- Closes the service opening, 605 × 820 mm, at the back of a bench analyser. One person takes it off for service.
- Datum: centre of the opening, z up.
- The frame behind it has M4 threads at x ±311.5, z ±130 and ±390.
- Two pins at x ±311.5, z 350 carry the cover while its screws are out. Each is 5 mm thick with a 6.5 mm collar, 0.8 high, at its root.
- Two bow handles, with M4 threads 96 mm apart, go on the outside.
- There are mains parts behind the cover. An M4 earth stud, welded to its inside at x 247.5, z −160 (+x is on the left, seen from behind), takes an earth lead from the cabinet.
- Stay within x ±325 and z ±445; ports and cabinet edges lie beyond.
- A refrigeration unit inside warms the air. Give at least 60 cm² of opening below z −230 and 25 cm² above z 320. Drips from above must not enter.
- 60 a year.

One person has to handle this cover, so I use 1 mm DC01: 639 × 854 mm comes to about 4.3 kg. It laps the opening by 17 mm all round and stays flat, with no folds.

It is punched from a sheared blank, because the same machine can form louvres. Each louvre is 50 × 10 mm, stands 5 mm proud and opens downward, so drips run past it. One gives about 1.8 cm² of opening. Seven rows of six at the foot make some 74 cm², and three rows of six at the top some 32 cm². Cool air can enter low and warm air leave high.

The screw holes are 5 mm for M4, which allows for the spread of eight threads in a welded frame. The pin holes are 7 mm, to pass the 6.5 mm collars so that the sheet lies flat. The handles sit at x ±242.5, just above mid-height, where two hands balance the sheet. The cut edges are drawn square; they are deburred by hand to 0.2 to 0.3 mm, to spare hands and to hold the paint. Then the earth stud, a separate piece, is welded on, and its thread and collar are masked. The faces and edges are powder-coated. That coat insulates the cover from the frame, so it must not go into service without its earth lead.

CAD program (FreeCAD, mm):

```python
"""Rear cover, where it sits in the cabinet: the opening's centre is at x 92.5, z 480, the sheet's inner face at y 530, and +y points outward."""

import FreeCAD as App
import Part
from FreeCAD import Vector

X, Y, Z = Vector(1, 0, 0), Vector(0, 1, 0), Vector(0, 0, 1)
SIDES = (-1, 1)
COVER_T = 1
DEPTH = 530
REAR_OPENING, COVER_LAP, COVER_HOLE = (-210, 395, 70, 890), 17, 5
REAR_SCREWS = [(x, z) for x in (REAR_OPENING[0] - 9, REAR_OPENING[1] + 9) for z in (90, 350, 610, 870)]
PIN_HOLE, COVER_PIN_Z = 7, 830  # the cover hangs on two pins while its screws are out
REAR_PINS = [(x, COVER_PIN_Z) for x, _ in (REAR_SCREWS[0], REAR_SCREWS[-1])]
HANDLE_SCREWS, HANDLE_Z, REAR_HANDLES = 96, 520, (-150, 335)
LOUVRE, LOUVRE_PITCH = (50, 10, 5), (65, 23)
REAR_LOUVRES = [((-70, 100), (6, 7)), ((-70, 810), (6, 3))]


def louvre_places(fields):
    return [(u + i * LOUVRE_PITCH[0], v + k * LOUVRE_PITCH[1]) for (u, v), (across, high) in fields for i in range(across) for k in range(high)]


REAR_HANDLE_BOLTS = [(x, HANDLE_Z + s * HANDLE_SCREWS / 2) for x in REAR_HANDLES for s in SIDES]


def drill(sheet, points, d, depth):
    return sheet.cut([Part.makeCylinder(d / 2, depth, p, Y) for p in points])


def prism(points, direction):
    return Part.Face(Part.makePolygon(points + points[:1])).extrude(direction)


def louvres(sheet, places, t):
    """Hoods that open toward -z of each place, which lies on the sheet's outer face."""
    length, width, height = LOUVRE
    wedge = prism([Vector(-length / 2, 0, -width / 2), Vector(-length / 2, 0, width / 2), Vector(-length / 2, height, -width / 2)], X * length)
    ends = prism([Vector(-length / 2, 0, -width / 2), Vector(length / 2, 0, -width / 2),
                  Vector(length / 2 - height, height, -width / 2), Vector(height - length / 2, height, -width / 2)], Z * width)
    hood = wedge.common(ends)
    sheet = sheet.fuse([hood.translated(p) for p in places]).removeSplitter()
    return sheet.cut([hood.translated(p - Y * t) for p in places])


a, b, low, high = REAR_OPENING
left, right, low, high = a - COVER_LAP, b + COVER_LAP, low - COVER_LAP, high + COVER_LAP
cover = Part.makeBox(right - left, COVER_T, high - low, Vector(left, DEPTH, low))
for spots, d in ((REAR_SCREWS + REAR_HANDLE_BOLTS, COVER_HOLE), (REAR_PINS, PIN_HOLE)):
    cover = drill(cover, [Vector(x, DEPTH, z) for x, z in spots], d, COVER_T)
cover = louvres(cover, [Vector(x, DEPTH + COVER_T, z) for x, z in louvre_places(REAR_LOUVRES)], COVER_T)

result = cover.removeSplitter()
Part.show(result)
```
